This is the first gear of a toy car's wheel drive. It sits on the motor's shaft and never comes off.

Take the motor's front face as zero. The shaft is 2 mm thick, knurled, and ends at 9 mm. A fixed boss, 6.1 mm across, stands 1.6 mm proud round it. It sits in a 6.2 mm hole in the gearbox's wall, whose inner face is at 1.8 mm. The mating gear is acetal with 42 teeth, module 0.5, a 25° pressure angle and a profile shift of -0.1. Its teeth lie from 2.5 to 4.7 mm, and its axis is 13.5 mm from the shaft. The stage must reduce by 3.5.

The motor runs at up to 13,000 rpm, in both directions, and gives 1.7 mN m for a moment when the wheel is blocked. The gearbox is greased and closed. Yearly need: 200,000.

A 3.5 reduction from 42 teeth gives 12 teeth. At module 0.5 the blocked motor puts only 1.7/3 = 0.6 N on them, so the grip on the shaft matters more than tooth strength.

The bore is 1.95 mm for a 2 mm shaft, with a lead-in at its mouth. I choose PA6 because it stretches over the knurl without cracking, and because it runs well against acetal.

The pinion is 4.5 mm long, about twice the mating face. The extra length is there to grip. It starts at 2.1 mm, which leaves 0.5 mm to the motor's fixed boss, and 0.3 mm to the gearbox's wall, since the pinion is 7 mm across its tips and reaches over the edge of the hole.

A profile shift of 0.1 and fully rounded roots thicken the small teeth at their feet. About 1.4 mm of nylon remains between bore and root.

It is injection moulded with all teeth in one mould half. They have no draft, so the contact is even across the face, and the part is pushed out endways.

CAD program (build123d, mm):

```python
"""Wheel motor pinion."""

from math import acos, copysign, cos, degrees, pi, radians, sin, tan
from build123d import *

DRAFT = 1
FINE_DRAFT = 0.6
LEAD_IN = 0.3
MODULE = 0.5
PRESSURE_ANGLE = 25
WHEEL_TEETH = (12, 42, 0.1)
GEAR_Z = 2.1
PRESS_BORE = 1.95


def polar(r, angle, about=(0, 0)):
    return about[0] + r * cos(radians(angle)), about[1] + r * sin(radians(angle))


CUT = Mode.SUBTRACT


def inset(sketch, amount):
    with BuildSketch() as smaller:
        add(sketch)
        offset(amount=-amount, kind=Kind.INTERSECTION)
    return smaller.sketch


def taper(sketch, z0, z1, mode=Mode.ADD, draft=DRAFT, plane=Plane.XY):
    """Extrudes a sketch from z0 to z1 over the plane; it narrows toward z1 by the draft, or widens if that is negative."""
    if draft < 0:
        sketch, z0, z1, draft = inset(sketch, abs(z1 - z0) * tan(radians(draft))), z1, z0, -draft
    with BuildPart(mode=Mode.PRIVATE) as feature:
        extrude(sketch, abs(z1 - z0), dir=(0, 0, 1), taper=draft)
        if z1 < z0:
            mirror(about=Plane.XY, mode=Mode.REPLACE)
    add(plane.offset(z0).location * feature.part, mode=mode)


def circles(points, d):
    with BuildSketch() as sketch:
        with Locations(*points):
            Circle(d / 2)
    return sketch.sketch


def boss(points, d, z0, z1, mode=Mode.ADD, draft=FINE_DRAFT, plane=Plane.XY):
    taper(circles(points, d), z0, z1, mode, draft, plane)


def bore(points, d, z0, z1, draft=0, plane=Plane.XY):
    boss(points, d, z0, z1, CUT, draft, plane)


def lead_in(points, d, z, toward, plane=Plane.XY):
    """Chamfers the mouth at z of holes that run toward another height."""
    bore(points, d + 2 * LEAD_IN, z, z + copysign(LEAD_IN + 0.1, toward - z), 45, plane)


def pin_seat(points, d, mouth, end):
    """Straight holes that grip or guide a pin, with a lead-in."""
    bore(points, d, mouth, end)
    lead_in(points, d, mouth, end)


def tip_radius(teeth, small, module=MODULE):
    return module * (teeth[0] / 2 + 0.9 + teeth[2] if small else teeth[1] / 2 + 0.95 - teeth[2])


def gear(teeth, small, module=MODULE):
    """Involute outline of a pair's pinion (small) or wheel, with fully rounded roots, a tooth on +x and 0.1 of backlash in the pair."""
    count, shift, thinning = (teeth[0], teeth[2], 0.06) if small else (teeth[1], -teeth[2], 0.04)
    pitch, pressure = module * count / 2, radians(PRESSURE_ANGLE)
    base, root, tip = pitch * cos(pressure), pitch - module * (1.25 - shift), tip_radius(teeth, small, module)
    involute = lambda angle: tan(angle) - angle
    half = lambda r: degrees((pi / 2 + 2 * shift * tan(pressure) - thinning / module) / count + involute(pressure) - involute(acos(min(1, base / r))))
    foot = max(base, root + 0.25 * module)
    with BuildLine(mode=Mode.PRIVATE) as tooth:
        for side in (-1, 1):
            ThreePointArc(*[polar(r, side * half(r)) for r in (foot, (foot + tip) / 2, tip)])
        Line(polar(tip, -half(tip)), polar(tip, half(tip)))
        ThreePointArc(polar(foot, half(foot)), polar(root, 180 / count), polar(foot, 360 / count - half(foot)))
    with BuildSketch() as sketch:
        make_face([Rot(0, 0, 360 * k / count) * edge for k in range(count) for edge in tooth.edges()])
    return sketch.sketch


O = [(0, 0)]
teeth = WHEEL_TEETH

with BuildPart() as pinion:
    taper(gear(teeth, True), GEAR_Z, GEAR_Z + 4.5, draft=0)
    pin_seat(O, PRESS_BORE, GEAR_Z, GEAR_Z + 4.5)

result = pinion.part
```
